Four motor leads pass through the middle of a steel hub in a robot's forearm drive. They form a bundle about 13.5 mm across, and the hub turns 179 degrees each way round them, so they twist and rub. We need a smooth lining that protects them.

Take the hub's rear end as zero. Its bore is 22 mm and 76 mm long, open at both ends. At the rear the flat end face is 28 mm across, inside a lock nut that your part must not touch. Beyond the front end there is a free space 47 mm across: the bore of the forearm, which eight screws hold to the hub. Its nearest opening is about 160 mm away. The lining goes in from the rear and must stay put without screws or glue, yet come out by hand when leads are replaced. 200 a year; no mould budget.

The leads need a slippery wall with no sharp edge. Acetal slides well and springs back, and at 200 a year it is turned from rod.

The tube is 21.9 mm outside and 18 inside, so the 13.5 mm bundle can shift as it twists. Its rear mouth is flared by 1.5 mm. A 28 mm collar rests on the hub's end face and stays clear of the nut.

At the front a barb of 22.8 mm snaps out behind the hub's edge, 76.3 mm from the collar, which leaves 0.3 mm of end play. Two crossed slits, 4 mm wide and 18 long, with 1 mm corners at their roots, make four fingers. Each bends 0.4 mm to pass the bore. Taking a finger's curved section as 4 mm deep, with its barb 14 mm from where the corners end, the strain is 1.5 × 4 × 0.4 / 14² = 1.2%, which acetal takes repeatedly. Pinching the fingers releases the sleeve, but no hand reaches them through the forearm: its eight screws come out first, and it is drawn off the hub.

The leads rub across the slits' inner edges as they twist. Left square, these would be sharp edges in a wall that must have none, so they are rounded by 0.5 mm. The 1 mm corners let the rounding run on round the slits' roots.

The model, in CadQuery:

```python
"""Cable sleeve. Its barbed nose is slit into four fingers, which a hand pinches to take it out."""

from math import hypot
import cadquery as cq

LEAD_IN = 0.5
ROOT_FACE = -139
ROLL_HUB_BACK = -63
ROLL_HUB_BORE = 22
SLEEVE_BORE, SLEEVE_MOUTH, SLEEVE_COLLAR, SLEEVE_SLIT, SLEEVE_FINGER = 18, 1.5, (28, 4), 4, 18
SLEEVE_CORNER, SLEEVE_ROUND = 1, 0.5  # radii of the slits' corners at the root, and of their inner edges, which the leads rub

ROLL_HUB_LENGTH = ROLL_HUB_BACK - ROOT_FACE
SLEEVE_FIT, SLEEVE_BARB, SLEEVE_NECK = ROLL_HUB_BORE - 0.1, ROLL_HUB_BORE + 0.8, ROLL_HUB_LENGTH + 0.3
SLEEVE_LENGTH = SLEEVE_NECK + 3
SLEEVE_ROOT = SLEEVE_LENGTH - SLEEVE_FINGER
SLEEVE_NOSE = [(SLEEVE_BARB / 2, SLEEVE_NECK + 0.8), (SLEEVE_BARB / 2 - 0.8, SLEEVE_LENGTH)]
SLEEVE_OUTSIDE = [(SLEEVE_COLLAR[0] / 2, -SLEEVE_COLLAR[1]), (SLEEVE_COLLAR[0] / 2, 0), (SLEEVE_FIT / 2, 0), (SLEEVE_FIT / 2, SLEEVE_NECK), (SLEEVE_BARB / 2, SLEEVE_NECK), *SLEEVE_NOSE]

sleeve = (
    cq.Workplane("XZ")
    .polyline([(0, -SLEEVE_COLLAR[1]), *SLEEVE_OUTSIDE, (0, SLEEVE_LENGTH)])
    .close()
    .revolve(360, (0, 0), (0, 1))
)

# the seam of the bore's surface lies in a finger, clear of the slits
middle = cq.Plane(origin=(0, 0, 0), xDir=(1, 1, 0), normal=(1, -1, 0))
bore = (
    cq.Workplane(middle)
    .polyline([
        (0, -SLEEVE_COLLAR[1]),
        (SLEEVE_BORE / 2 + SLEEVE_MOUTH, -SLEEVE_COLLAR[1]),
        (SLEEVE_BORE / 2, -SLEEVE_COLLAR[1] + SLEEVE_MOUTH),
        (SLEEVE_BORE / 2, SLEEVE_LENGTH - LEAD_IN),
        (SLEEVE_BORE / 2 + LEAD_IN, SLEEVE_LENGTH),
        (0, SLEEVE_LENGTH),
    ])
    .close()
    .revolve(360, (0, 0), (0, 1))
)
sleeve = sleeve.cut(bore)

slit = (
    cq.Workplane("XY", origin=(0, 0, SLEEVE_ROOT))
    .box(2 * SLEEVE_BARB, SLEEVE_SLIT, SLEEVE_FINGER + SLEEVE_SLIT, centered=(True, True, False))
    .edges("|X")
    .edges("<Z")
    .fillet(SLEEVE_CORNER)
)
sleeve = sleeve.cut(slit).cut(slit.rotate((0, 0, 0), (0, 0, 1), 90))


def rubbed(edge):
    """Whether an edge is one of the slits' edges on the bore, from the roots to the front lead-in."""
    m = edge.positionAt(0.5)
    return abs(hypot(m.x, m.y) - SLEEVE_BORE / 2) < 0.01 and SLEEVE_ROOT - 0.1 < m.z < SLEEVE_LENGTH - 2 * LEAD_IN


result = sleeve.edges().filter(rubbed).fillet(SLEEVE_ROUND)
```
